- Links the pan motor of a drone's camera gimbal to its roll motor.
- Datum: where the vertical pan axis (z) and the level roll axis (y, to the rear) cross.
- Pan motor's rotor: face at z 81, looking down. Roll motor's fixed half: face at y 89, looking back. Both motors are 44 mm across, with 8 mm hollow shafts and three M2.5 threads on a 19 mm circle.
- Three leads, 1.5 to 2.5 mm thick, run from the pan shaft to the roll shaft, and to a socket 13.5 mm above the roll axis in that motor's face. They must be covered.
- Camera and yoke sweep up to about z 71.
- The yoke's back beam, 16 mm high, lies from y 61 to 69 and turns 45° each way. It must be stopped somewhat beyond that.
- Carries about 0.8 kg; motor torque up to 0.25 N m.
- Rain; 100 a year.

Two motor faces at right angles make this an L. It is milled from 6061-T6; both hubs are drilled while it is still a block, which keeps the two axes square.

The L is 26 mm wide and 8 mm thick. Its underside is at z 73, about 2 mm above the camera's sweep. With 0.8 kg hung 89 mm off, the bend carries 0.7 N m. Even if the metal under the groove, 3.5 mm, were all there was across the width, that would be 13 MPa. The thickness is there for the groove and for stiffness.

The leads lie in a groove 8 mm wide and 4.5 mm deep round the outside, under a separate lid. At the roll motor a slot leads them through to shaft and socket. The screws' heads are sunk, with 5 mm of grip.

A peg 6 mm square stands forward at z 29, 4 mm clear of the motor. It overlaps the yoke's beam by 4 mm and stops it at about 65°, so a hand can't twist the leads off.

The part in build123d (millimetres):

```python
"""Pan arm."""

import math
from build123d import *

PEG, PEG_R, PEG_L = 6, 29, 24  # stops the roll at 65 degrees, so that a hand can't twist the cable off
GM_H = 20
GM_PCD = 19
PAN_FACE = 81
ROLL_FACE = 69
GIMBAL_ARM_T = 8
GIMBAL_HUB_D = 26
ELBOW_R = 16
WAY_W = 8
WAY_DEPTH = 4.5
WAY_SLOT = 14
WAY_CUTTER_D = 25
WAY_RUN_OUT = (2, 10)  # the cutter's centre stops so far from the rotor's and the stator's axis
CUT = Mode.SUBTRACT


def sin(degrees):
    return math.sin(math.radians(degrees))


def cos(degrees):
    return math.cos(math.radians(degrees))


def ring(diameter, count, start=0):
    return [(diameter / 2 * cos(start + 360 * k / count), diameter / 2 * sin(start + 360 * k / count)) for k in range(count)]


def rod(diameter, z0, z1, places=((0, 0),), plane=Plane.XY):
    """Round bosses or holes from z0 to z1, at places in a plane."""
    return [(plane * Solid.make_cylinder(diameter / 2, abs(z1 - z0), Plane((x, y, min(z0, z1))))) for x, y in places]


GM_GRIP = 5  # of the motors' screws in the arms
PAN_ELBOW = (Plane.YZ, (ROLL_FACE + GM_H + GIMBAL_ARM_T, PAN_FACE), 0)


def elbow(shape, outer, inner, width, start=0):
    """A layer of an arm, between two depths under its outside."""
    plane, (a, b), end = shape
    with BuildPart() as layer:
        with BuildSketch(plane):
            for depth, mode in ((outer, Mode.ADD), (inner, CUT)):
                with Locations((a - depth, b - depth)):
                    RectangleRounded(400, 400, ELBOW_R - depth, align=Align.MAX, mode=mode)
            with Locations((start, end)):
                Rectangle(200, 200, align=Align.MIN, mode=Mode.INTERSECT)
        extrude(amount=width / 2, both=True)
    return layer.part


def stator_hub(shape):
    """The outside of an arm at its stator's axis; x runs along the arm."""
    plane, (a, b), end = shape
    return Plane(plane.from_local_coords((a, end)), x_dir=plane.y_dir, z_dir=plane.x_dir)


def cable_way(shape):
    """The groove, with the cutter's run-out under the rotor, and the slot that leads to the stator's socket and shaft."""
    plane, (a, b), end = shape
    with BuildPart() as way:
        add(elbow(shape, -1, WAY_DEPTH, WAY_W, WAY_RUN_OUT[0]))
        add(rod(WAY_CUTTER_D, -WAY_W / 2, WAY_W / 2, [(WAY_RUN_OUT[0], b - WAY_DEPTH + WAY_CUTTER_D / 2)], plane))
        with BuildSketch(stator_hub(shape)):
            SlotCenterPoint((WAY_SLOT / 2, 0), (0, 0), WAY_W)
        extrude(amount=-GIMBAL_ARM_T)
    return way.part


def motor_screw_holes(head_face):
    """Three counterbored holes through a hub, from the face of their heads; one lies opposite the arm, which runs along x."""
    places = ring(GM_PCD, 3, 60)
    return rod(2.8, -GIMBAL_ARM_T, 0, places, head_face) + rod(5, GM_GRIP - GIMBAL_ARM_T, 0, places, head_face)


t, rear, hub = GIMBAL_ARM_T, ROLL_FACE + GM_H, stator_hub(PAN_ELBOW)
with BuildPart() as arm:
    add(elbow(PAN_ELBOW, 0, t, GIMBAL_HUB_D))
    add(rod(GIMBAL_HUB_D, PAN_FACE - t, PAN_FACE) + rod(GIMBAL_HUB_D, -t, 0, plane=hub))
    with BuildSketch(Plane.YZ) as peg:
        with Locations((rear, PEG_R)):
            Rectangle(PEG_L, PEG, align=(Align.MAX, Align.CENTER))
            Rectangle(1, 3 * PEG, align=(Align.MIN, Align.CENTER))
        fillet([v for v in peg.vertices() if abs(v.X - rear) < 0.01 and abs(v.Y - PEG_R) < PEG], 3.1)
    extrude(amount=PEG / 2, both=True)  # roll stop
    add(cable_way(PAN_ELBOW), mode=CUT)
    add(motor_screw_holes(Plane((0, 0, PAN_FACE - t), x_dir=(0, 1, 0), z_dir=(0, 0, -1))) + motor_screw_holes(hub), mode=CUT)

result = arm.part
```
